- Takes the torque of an elbow drive from its shaft to the frame that carries a forearm.
- Datum: the shaft's axis; x points along the forearm, y down from it.
- Shaft: 20 mm, with a 5 mm cross hole along x, 4.77 mm in front of this piece's back face. The shaft's end is 9 mm in front of that face.
- Frame: an upright steel plate at right angles to x, its back face at x = 48.5. It has an upright groove 1.5 mm deep and 9.7 mm wide, centred 4.77 mm in front of this piece's back face. The groove runs from y = 39 to y = 61, centred on y = 50, and is open at both ends. The joint is permanent.
- The drive's round housing, 96.5 mm across, ends 0.5 mm behind this piece.
- Torque: 42 N m at most, both ways. The forearm's 127 N also hangs about 60 mm to the front.
- In sight of the patient, so no sharp corners.
- 200 a year.

The plate's groove lies 50 mm below the shaft, so the lever is an L: down from the shaft, then forward to the plate.

It is cut from 9.53 mm S355 plate, which fills the groove and welds well. The forward arm is 20 mm high; 42 N m bends it with 42,000 / 635 = 66 MPa. Its end goes to x = 50, on the groove's floor, so the groove places it lengthwise and sideways for welding. The groove is open above and below, so a jig sets the height, with 1 mm of plate over and under the arm.

Round the shaft is a 30 mm hub with a reamed 20.02 mm bore. A 5 mm pin passes through hub and shaft. Its two forces of 1,680 N press on 5 mm of wall each side, 67 MPa, so no key or clamp is needed. Large radii of 12 to 30 mm round the outline, and the laser cuts them for nothing. It leaves the outline's edges square along both faces, which won't do beside a patient, so they are broken by 0.5 mm before chroming. Only the two at the arm's end stay square, as they lie in the groove. After welding it is chromed, with the bore plugged: 0.01 mm of plating on the bore's wall would take up all of the 0.02 mm of play on the shaft.

The model, in FreeCAD:

```python
"""Lever."""

import FreeCAD as App
import Part
from FreeCAD import Vector

SHAFT_D = 20
OUTPUT_T = 9.53
LEVER_HUB_D, LEVER_TOP, LEVER_BOTTOM = 30, 40, 60
PLATE_X = 48.5
PLATE_GROOVE = 1.5
LEVER_EDGE = 0.5  # broken, as a patient can touch it
UP, DOWN = Vector(0, 0, 1), Vector(0, 0, -1)

LEVER_END = PLATE_X + PLATE_GROOVE
r = LEVER_HUB_D / 2


def lever_flat():
    """y points down from the elbow's axis."""
    sides = Part.makePolygon([
        Vector(r, 0, 0),
        Vector(r, LEVER_TOP, 0),
        Vector(LEVER_END, LEVER_TOP, 0),
        Vector(LEVER_END, LEVER_BOTTOM, 0),
        Vector(2, LEVER_BOTTOM, 0),
        Vector(-r, 30, 0),
        Vector(-r, 0, 0),
    ])
    hub = Part.Arc(Vector(-r, 0, 0), Vector(0, -r, 0), Vector(r, 0, 0)).toShape()
    return Part.Face(Part.Wire(sides.Edges + [hub]))


lever = lever_flat().extrude(UP * OUTPUT_T)

for x, y, radius in [(-r, 30, 30), (2, LEVER_BOTTOM, 12), (r, LEVER_TOP, 14)]:
    middle = Vector(x, y, OUTPUT_T / 2)
    corner = [e for e in lever.Edges if e.CenterOfMass.distanceToPoint(middle) < 0.01]
    lever = lever.makeFillet(radius, corner)

rims = [e for e in lever.Edges if abs(e.CenterOfMass.z - OUTPUT_T / 2) > 1]
lever = lever.makeChamfer(LEVER_EDGE, [e for e in rims if e.CenterOfMass.x < LEVER_END - 0.01])  # the arm's end stays square in the plate's groove

# output seat, reamed and countersunk
sink = SHAFT_D + 1
lever = lever.cut(Part.makeCylinder((SHAFT_D + 0.02) / 2, OUTPUT_T + 2, Vector(0, 0, -1), UP))
lever = lever.cut(Part.makeCone(sink / 2, 0, sink / 2, Vector(0, 0, OUTPUT_T), DOWN))

# cross hole through the hub
lever = lever.cut(Part.makeCylinder(5 / 2, LEVER_HUB_D + 2, Vector(r + 1, 0, OUTPUT_T / 2), Vector(-1, 0, 0)))

result = lever
Part.show(result)
```
